A flat screwdriver is wanted for the tail of a folding multitool, for slots of 1 mm and wider and for light prying. It shares its pivot with scissors and a small bit holder, which leave it a gap of 2.1 mm.

Measure from the pivot, a 3.9 mm pin, with x along the folded tool and y toward the handle's back. Keep below y = 3.6 between x = 7 and 14, where a lever passes, and above y = −7.3, where the other handle starts. From x = 24 the folded pliers rise from y = −5 to −1.7 at x = 41. The lever's tooth sits at x = −0.5 to 1.4, reaches down to y = 4.5 and lifts clear of a 5.9 mm radius. Its back leans from x = −0.5 at the foot to −0.95 at the top, y = 7.3. It has to lock the driver both folded and swung out, clockwise, by 180 degrees. Users pull it out by fingernail from below.

Allow 50 N at the tip, outdoors. Yearly need: 150,000.

Of the 2.1 mm gap I use 2 mm, since thickness gives the most strength against prying. The driver is blanked from 420 stainless and hardened to 52 HRC; only the tip is ground.

The shaft is 4.8 mm wide and ends at x = 33. Its lower edge, at y = −2.2, passes over the folded pliers. Both faces are ground at 5 degrees to a tip 0.8 mm thick, so the taper is about 7 mm long. With 50 N sideways at the tip, the full section at x = 24 sees 50 × 9 / 3.2 = 140 MPa.

The tang's 5.6 mm round carries the tooth during the swing. A step 1.1 mm high locks the driver folded, and a notch on the far side locks it open, where the tooth takes 50 × 33 / 5 = 330 N. At the lower edge, a lip 0.9 mm thick with an undercut behind it gives the fingernail its hold.

CAD program (CadQuery, mm):

```python
"""Screwdriver."""

from math import radians, tan
import cadquery as cq

TAIL = (-86.8, -0.8)
PIVOT_D = 4
SWING = 180
TANG_R, TANG_FLAT, TOOTH_ROOM = 5.6, 4.5, 0.2  # the driver's tang
LEVER_PIN, EAR_R = (-75.4, 4.6), 1.8
KEEL_Y = LEVER_PIN[1] - EAR_R
TOOTH_BACK, TOOTH_FRONT, TOOTH_TOP, TOOTH_LEAN = -0.5, 1.4, 7.3, 0.45  # about the tail pivot
DRIVER_T = 2
TOOL_BACK = -7
TOOL_TOP = KEEL_Y - TAIL[1] - 0.3
LIP_Y, LIP_T, NICK_L = -7.2, 0.9, 1.6


def nick(x, roof):
    """An undercut for the fingernail, behind a lip that ends at x on the tool's back."""
    return [(x - NICK_L, roof, 0.4), (x - NICK_L, LIP_Y + LIP_T, 0.4), (x, LIP_Y + LIP_T, 0.3), (x, LIP_Y, 0.4)]


DRIVER_EDGE, DRIVER_GRIND = [(33, -2.2), (33, 2.6)], (0.4, 5)  # a flat tip 4.8 by 0.8
DRIVER = [(7, TOOL_TOP, 3), (18, TOOL_TOP, 10), (24, 2.6, 10), *DRIVER_EDGE[::-1], (24, -2.2, 3), *nick(22.5, -4.8)]


def plate(corners):
    """A plate through the corners of an outline; a third number rounds the corner."""
    body = sheet().polyline([c[:2] for c in corners]).close().extrude(DRIVER_T)
    for x, y, radius in [c for c in corners if len(c) == 3]:
        body = body.edges(cq.selectors.NearestToPointSelector((x, y, 0))).fillet(radius)
    return body


def sheet():
    """The underside of the tool."""
    return cq.Workplane("XY", origin=(0, 0, -DRIVER_T / 2))


def tooth(room=0):
    """The lever's tooth about the tail pivot, or, with room in front and below, a slot that takes it."""
    front, floor = TOOTH_FRONT + room, TANG_FLAT - room
    return [(TOOTH_BACK, floor), (front, floor), (front, TOOTH_TOP, 0.4), (TOOTH_BACK - TOOTH_LEAN, TOOTH_TOP, 0.7)]


def tool_blank(corners):
    """The driver's outline with its tang: a step that the lever's tooth holds shut, a round for it to ride on, and a lock notch whose tall flank is the stop."""
    step = [(TOOTH_BACK, TANG_FLAT), (TANG_R, TANG_FLAT), (TANG_R, TOOTH_TOP), (TOOTH_BACK - TOOTH_LEAN, TOOTH_TOP)]
    return (
        sheet().circle(TANG_R).extrude(DRIVER_T)
        .cut(plate(step))
        .union(plate([(0, TOOL_BACK), (0, TANG_FLAT), (3, TANG_FLAT), *corners]))
        .cut(plate(tooth(TOOTH_ROOM)).rotate((0, 0, 0), (0, 0, 1), SWING))
        .cut(sheet().circle(PIVOT_D / 2).extrude(DRIVER_T))
    )


# What is ground off the tip: the metal rises from a height at an angle
tip, z, slope = DRIVER_EDGE[0][0], DRIVER_GRIND[0], tan(radians(DRIVER_GRIND[1]))
top = DRIVER_T / 2 + 1
bevel = (
    cq.Workplane("XZ", origin=(0, 10, 0))
    .polyline([(tip + 1, z - slope), (tip + 1, top), (tip - (top - z) / slope, top)])
    .close()
    .extrude(20)
)

result = tool_blank(DRIVER).cut(bevel).cut(bevel.mirror("XY"))
```
